Between a robot's screen and the lidar slot below it there is a gap to close at the front of the torso. Use the top of the speaker shelf as height zero and the line through its two M4 threads, 200 mm apart, as the length datum. The shelf's edge is 10 mm ahead of that line.

At height zero the torso's outer surface, which the piece continues, is 27 mm ahead in the middle and 19 mm ahead at 127 mm to each side. It leans back about 10 mm toward the top. The slot's ceiling ends 12 mm below zero, the screen's surround begins about 21 mm above it, and the side covers begin 128.5 mm out. The threads are reached from above before the screen goes in. Someone may push on it with 250 N. Outdoors, painted like the covers. 100 a year.

What shows is a curved band, and what holds it is a shelf behind it. A formed sheet would need a separate bracket, so I print band and bracket in one piece, in PA12.

The band is 3 mm thick and follows the torso's surface. It is 255 mm wide and runs from 11 mm below the shelf's top to 20 mm above, which leaves seams of about 1 mm on all sides.

A flat tab, 3 mm thick and 224 mm wide, reaches back from the band and lies on the shelf. Two 4.5 mm holes take M4 screws. A push of 250 N at the tab's height goes straight back along it; even if the screws took it all, each hole would bear 125 N / (4 × 3 mm) = 10 MPa, which PA12 stands. A push at the band's top edge is harder on it: it acts 18.5 mm above the tab's middle, and bends band and tab where they meet. Over a hand's width of 80 mm that gives 250 N × 18.5 mm / (80 × 3² / 6 mm³) = 39 MPa. Printed PA12 breaks at about 45 MPa, and sooner in summer heat and at the sharp corner under the tab, so the strip as drawn is too weak for this push. Band and tab must become 5 mm thick, the band toward its inside and the tab upward: that gives 250 N × 17.5 mm / (80 × 5² / 6 mm³) = 13 MPa. The screws are then M4 × 10, which still fill the thread in the 5 mm shelf. The tab ends 7 mm behind the screws.

The model, in CadQuery:

```python
"""Chin strip, drawn where it stands in the robot, which faces -y: the shelf's top is z = 800, and the line through the threads is y = -180."""

import math
import cadquery as cq

THIN = 3            # moulded, printed and small formed covers
SEAM = 1            # gap between two covers
TORSO = (
    (505, 0.15, 235, -284, 292, -45, 2.2, 2.2, 2.1, 2.1),
    (570, 0.13, 229, -254, 226, -45, 2.2, 2.2, 2.1, 2.1),
    (640, 0.04, 229, -216, 198, -40, 2.2, 2.2, 2.1, 2.1),
    (715, 0, 238, -226, 198, -45, 2.6, 2.2, 2.1, 2.1),
    (790, 0, 247, -214, 205, -40, 3.3, 2.3, 2.1, 2.1),
    (880, 0, 256, -173, 220, -12, 4.2, 2.3, 2.1, 2.1),
    (1000, 0, 267, -120, 246, 28, 5, 2.3, 2.1, 2.1),
    (1110, 0, 277, -76, 270, 64, 5.5, 2.3, 2.1, 2.1),
    (1200, 0, 285, -42, 290, 92, 5.5, 2.3, 2.1, 2.1),
    (1280, 0, 292, -12, 308, 116, 5.5, 2.3, 2.1, 2.1),
)
SLOT_Z1 = 789
CHIN_HALF, CHIN_TOP = 128, 820
SHELF_T = 5
CLEAR = {3: 3.4, 4: 4.5, 5: 5.5, 6: 6.6, 8: 9}          # clearance holes

CHIN_SCREWS = [(100, -180), (-100, -180)]
LEDGE_Z = SLOT_Z1 + 6                                   # the speaker's shelf, over the slot
LEDGE_TOP = LEDGE_Z + SHELF_T


def blend(rows, level):
    """The row at a fractional level, on the cubic B-spline that the rows control."""
    k = max(0, min(int(level), len(rows) - 2))
    t = level - k
    b, c = rows[k], rows[k + 1]
    a = rows[k - 1] if k else [2 * p - q for p, q in zip(b, c)]
    d = rows[k + 2] if k + 2 < len(rows) else [2 * q - p for p, q in zip(b, c)]
    weights = (1 - t) ** 3, 3 * t ** 3 - 6 * t * t + 4, -3 * t ** 3 + 3 * t * t + 3 * t + 1, t ** 3
    return [sum(w * v for w, v in zip(weights, column)) / 6 for column in zip(a, b, c, d)]


def on_skin(rows, turn, level):
    """A point of a body; turn runs from 0 at the front over 90 at the left flank to 180 at the rear."""
    z, rise, half, front, rear, mid, *powers = blend(rows, level)
    s, c = math.sin(math.radians(turn)), math.cos(math.radians(turn)) * (rear - front) / 2
    p, q, reach = (*powers[:2], mid - front) if c > 0 else (*powers[2:], rear - mid)
    u, v = abs(s), abs(c) / reach
    r = 1 / max(u, v)
    for _ in range(7):
        r -= r * ((r * u) ** p + (r * v) ** q - 1) / (p * (r * u) ** p + q * (r * v) ** q)
    x, y = half * r * u, mid - r * c
    return cq.Vector(math.copysign(x, s), y, z + rise * y)


def under_skin(rows, turn, level, depth):
    """The point that lies depth under the skin."""
    point = on_skin(rows, turn, level)
    if not depth:
        return point
    across = on_skin(rows, turn + 0.01, level) - on_skin(rows, turn - 0.01, level)
    upward = on_skin(rows, turn, level + 0.001) - on_skin(rows, turn, level - 0.001)
    return point - across.cross(upward).normalized() * depth


def steps(start, end, pitch):
    count = max(4, round(abs(end - start) / pitch))
    return [start + (end - start) * k / count for k in range(count + 1)]


def net(rows, turns, levels, depth):
    """Points of the surface at a depth, a row for each level."""
    way = steps(*turns, 3)
    return [[under_skin(rows, turn, level, depth) for turn in way] for level in steps(*levels, 0.2)]


def section(points):
    """A spline through the points, closed by its chord."""
    curve = cq.Edge.makeSpline(points, parameters=[float(k) for k in range(len(points))])
    return cq.Wire.assembleEdges([curve, cq.Edge.makeLine(points[-1], points[0])])


def core(rows, turns, levels, depth=0):
    """The solid under a part of a body's skin, closed by a chord and two flat ends."""
    grid_points = net(rows, turns, levels, depth)
    for k in (0, -1):
        rise = blend(rows, levels[k])[1]
        mean = sum(p.z - rise * p.y for p in grid_points[k]) / len(grid_points[k])
        grid_points[k] = [cq.Vector(p.x, p.y, mean + rise * p.y) for p in grid_points[k]]
    return cq.Solid.makeLoft([section(row) for row in grid_points])


# the strip of skin
chin = (
    cq.Workplane("XY", origin=(0, -260, SLOT_Z1))
    .box(2 * CHIN_HALF - SEAM, 110, CHIN_TOP - SLOT_Z1, centered=(True, False, False))
    .intersect(cq.Workplane(obj=core(TORSO, (-60, 60), (3.4, 5))))
    .cut(cq.Workplane(obj=core(TORSO, (-60, 60), (3.4, 5), THIN)))
)

# the ledge behind it, which ends within the skin
ledge = (
    cq.Workplane("XY", origin=(0, -260, LEDGE_TOP))
    .box(224, CHIN_SCREWS[0][1] + 7 + 260, THIN, centered=(True, False, False))
    .intersect(cq.Workplane(obj=core(TORSO, (-60, 60), (3.4, 5), THIN / 2)))
)

# screw holes
holes = (
    cq.Workplane("XY", origin=(0, 0, LEDGE_TOP))
    .pushPoints(CHIN_SCREWS)
    .circle(CLEAR[4] / 2)
    .extrude(6)
)

result = chin.union(ledge).cut(holes)
```
